Wet diamond wire leaves the saw's cutting room through a bulkhead and runs rearward over two pulleys in a bay that should stay dry. Please catch what these pulleys throw down and lead it back to the coolant pan.

Measure along from the bulkhead's rear face, up from the deck, and sideways from the wire's upright plane. Both pulleys are 126 mm across and 10 wide, and run in that plane. Their centres are 106 mm back and 99 up, and 244 back and 131 up. The bulkhead has a window 52 mm wide, centred on the plane, from 16 to 48 up. The pan's inside begins 53 mm in front, below deck level.

The frame's flat flank lies 75 mm inboard. It is free up to 88 mm above the deck, from 130 to 430 back. The only load is dripping, gritty, water-based coolant. Quantity: 30 a year.

This is an open channel with a fall, folded from 1.5 mm stainless 304 because it is wet all day. At 30 a year, laser cutting and a press brake need no tooling.

The channel is 375 mm long, 42 wide and 18 high. It starts 10 mm behind the second pulley and ends 5 mm inside the pan's rim, so nothing drips on the deck between. It passes the window with 5 mm on each side. It slopes forward by 2°, which is 375 × sin 2° = 13 mm, and so needs no wall at its rear end.

The first pulley hangs low: its rim runs 7 mm below the tops of the channel's sides and 9 mm above the floor. That catches the spray close to where it leaves the rim.

A tab 130 mm long, folded from the same sheet, steps over to the frame's flank and takes two M5 screws, 100 mm apart.

The model, in OpenSCAD:

```openscad
// Right pulley gutter. Lies under the wire from the cutting room to beyond its first two pulleys, and leads what they throw off back into the pan.
// Drawn level; in place it is tilted by 2 degrees about the spout, its front end, which is the lower one.
// x = 0 is the spout, 58 in front of the bulkhead's rear face, and +x points forward. z = 0 is the underside, 20 above the deck at the spout.
// y runs outward from the saw's middle: the frame's flank is at 270, and the wire's plane at 345.

$fn = 96;
eps = 0.01;

BOX_Y = 270;
PAN_T = 1.5;  // also the inside radius of its bends
WIRE_Y = 345;
PULLEY_GUTTER = [375, 42, 18];
// from the spout: its ends, step and top
GUTTER_TAB = [[-365, -235], 24, 52];
GUTTER_TAB_SCREWS = [[-350, 41], [-250, 41]];
CLEAR_5 = 5.5;

long = PULLEY_GUTTER[0];
wide = PULLEY_GUTTER[1];
high = PULLEY_GUTTER[2];
ends = GUTTER_TAB[0];
level = GUTTER_TAB[1];
top = GUTTER_TAB[2];

inner = WIRE_Y - wide / 2;
outer = WIRE_Y + wide / 2;
channel = [[inner, 0], [outer, 0], [outer, high]];

function way(a, b) = (b - a) / norm(b - a);
function left(w) = [-w[1], w[0]];
function turned(v, a) = [v[0] * cos(a) - v[1] * sin(a), v[0] * sin(a) + v[1] * cos(a)];

// One face of a bent strip, at that depth in the metal.
function face(points, t, depth) =
    let (last = len(points) - 1, steps = ceil($fn / 4))
    [
        points[0] + left(way(points[0], points[1])) * depth,
        for (k = [1 : last - 1])
            let (
                a = way(points[k - 1], points[k]),
                b = way(points[k], points[k + 1]),
                turn = atan2(cross(a, b), a * b),
                r = turn > 0 ? 2 * t : -t,
                centre = points[k] - a * (r * tan(turn / 2)) + left(a) * r
            )
            for (i = [0 : steps])
                centre - turned(left(a), turn * i / steps) * (r - depth),
        points[last] + left(way(points[last - 1], points[last])) * depth
    ];

// The section of a bent strip: one face runs through the points, and the metal lies to its left.
module folded(points, t) {
    back = face(points, t, t);
    polygon(concat(face(points, t, 0), [for (i = [len(back) - 1 : -1 : 0]) back[i]]));
}

// Extrudes along x; the section's own x and y are the machine's y and z.
module across(x0, x1) {
    translate([x0, 0, 0])
        rotate([90, 0, 90])
            linear_extrude(height = x1 - x0)
                children();
}

difference() {
    union() {
        across(-long, 0)
            folded(concat([[inner, high]], channel), PAN_T);
        across(ends[0], ends[1])
            folded(concat([[BOX_Y, top], [BOX_Y, level], [inner, level]], channel), PAN_T);
    }
    for (p = GUTTER_TAB_SCREWS)
        translate([p[0], BOX_Y - eps, p[1]])
            rotate([-90, 0, 0])
                cylinder(d = CLEAR_5, h = PAN_T + 2 * eps);
}
```
